Please design the small gear that tells a truck's controller where its drive wheel points. It is driven by the large steering gear: module 3, 110 teeth, 20° pressure angle, steel, each tooth cut 0.3 mm thin. That gear's teeth lie between z 294 and 319, measured from the floor.

The encoder hangs 198 mm from the steering axis. Its 12 mm shaft points down, from a shoulder at z 342 to its end at z 300, with a flat 1 mm deep.

The load is only the encoder's own friction. The steering turns at 60° a second through ±90°. Total play may be 0.25° at the steering gear. Nobody will grease these teeth, and the bay is dry but dusty. Yearly need: 200.

With module 3 and a centre distance of 198 mm, the gear must have 22 teeth, so it turns five times as fast as the steering, 50 rpm at most.

It transmits almost no torque, so dry running decides the material. Acetal runs on steel without grease and is easily turned and hobbed; a mould would not pay for 200 a year.

The teeth are 29 mm long and reach 2 mm past the steel gear on each side, so a small height error costs no contact. They too are cut 0.3 mm thin. The two gears then have 0.6 mm of play at a 165 mm radius, which is 0.21° of steering.

Above the teeth a 40 mm hub reaches up to the shaft's shoulder. One M6 set screw presses on the flat. The hub's wall is 14 mm thick there, which gives the plastic thread plenty of length.

The part in FreeCAD (millimetres):

```python
"""Encoder gear."""

import FreeCAD as App
import Part
from FreeCAD import Vector
from math import acos, cos, pi, radians, sin, tan

LEAD_IN = 0.5
STEER_MODULE = 3
STEER_TEETH = (22, 110)
STEER_PINION_Z = (292, 321, 342)
STEER_HUB = 40
ENCODER_SHAFT = 12


def tooth_gaps(module, teeth):
    """What a hob takes from round an involute wheel: 20 degrees, a tooth on +x, each tooth a tenth of the module thin."""
    pitch = module * teeth / 2
    base, root, tip = pitch * cos(radians(20)), pitch - 1.25 * module, pitch + 1.2 * module
    involute = lambda r: tan(acos(min(base / r, 1))) - acos(min(base / r, 1))
    half = lambda r: (pi / 2 - 0.1) * module / (2 * pitch) + involute(pitch) - involute(r)
    at = lambda r, a: Vector(r * cos(a), r * sin(a), 0)
    radii, edges = [max(base, root), (max(base, root) + tip) / 2, tip], []
    for middle in (2 * pi * k / teeth for k in range(teeth)):
        right = [at(r, middle - half(r)) for r in radii]
        left = [at(r, middle + half(r)) for r in reversed(radii)]
        if base > root:
            edges.append(Part.makeLine(at(root, middle - half(root)), right[0]))
        edges.append(Part.Arc(*right).toShape())
        edges.append(Part.makeLine(right[-1], left[0]))
        edges.append(Part.Arc(*left).toShape())
        if base > root:
            edges.append(Part.makeLine(left[-1], at(root, middle + half(root))))
        edges.append(Part.makeLine(at(root, middle + half(root)), at(root, middle + 2 * pi / teeth - half(root))))
    disc = Part.Face(Part.Wire(Part.makeCircle(tip + module)))
    return disc.cut(Part.Face(Part.Wire(edges)))


def cut_teeth(blank, module, teeth, z0, z1):
    gaps = tooth_gaps(module, teeth).translated(Vector(0, 0, z0 - 1))
    return blank.cut(gaps.extrude(Vector(0, 0, z1 - z0 + 2)))


def tip_d(module, teeth):
    return module * (teeth + 2)


def small_gear_blank(bore):
    """A turned piece with chamfered corners; its seam lies on +y, in a tooth gap."""
    low, high, top = STEER_PINION_Z
    tip, hub, inner = tip_d(STEER_MODULE, STEER_TEETH[0]) / 2, STEER_HUB / 2, bore / 2
    corners = [
        (inner + LEAD_IN, low),
        (tip - LEAD_IN, low),
        (tip, low + LEAD_IN),
        (tip, high - LEAD_IN),
        (tip - LEAD_IN, high),
        (hub, high),
        (hub, top - LEAD_IN),
        (hub - LEAD_IN, top),
        (inner + LEAD_IN, top),
        (inner, top - LEAD_IN),
        (inner, low + LEAD_IN),
    ]
    section = Part.makePolygon([Vector(0, r, z) for r, z in corners + corners[:1]])
    return Part.Face(section).revolve(Vector(0, 0, 0), Vector(0, 0, 1), 360)


ENCODER_SCREW_Z = sum(STEER_PINION_Z[1:]) / 2

gear = small_gear_blank(ENCODER_SHAFT)
gear = cut_teeth(gear, STEER_MODULE, STEER_TEETH[0], *STEER_PINION_Z[:2])
gear = gear.cut(Part.makeCylinder(6 / 2, STEER_HUB, Vector(0, 0, ENCODER_SCREW_Z), Vector(1, 0, 0)))

result = gear
Part.show(result)
```
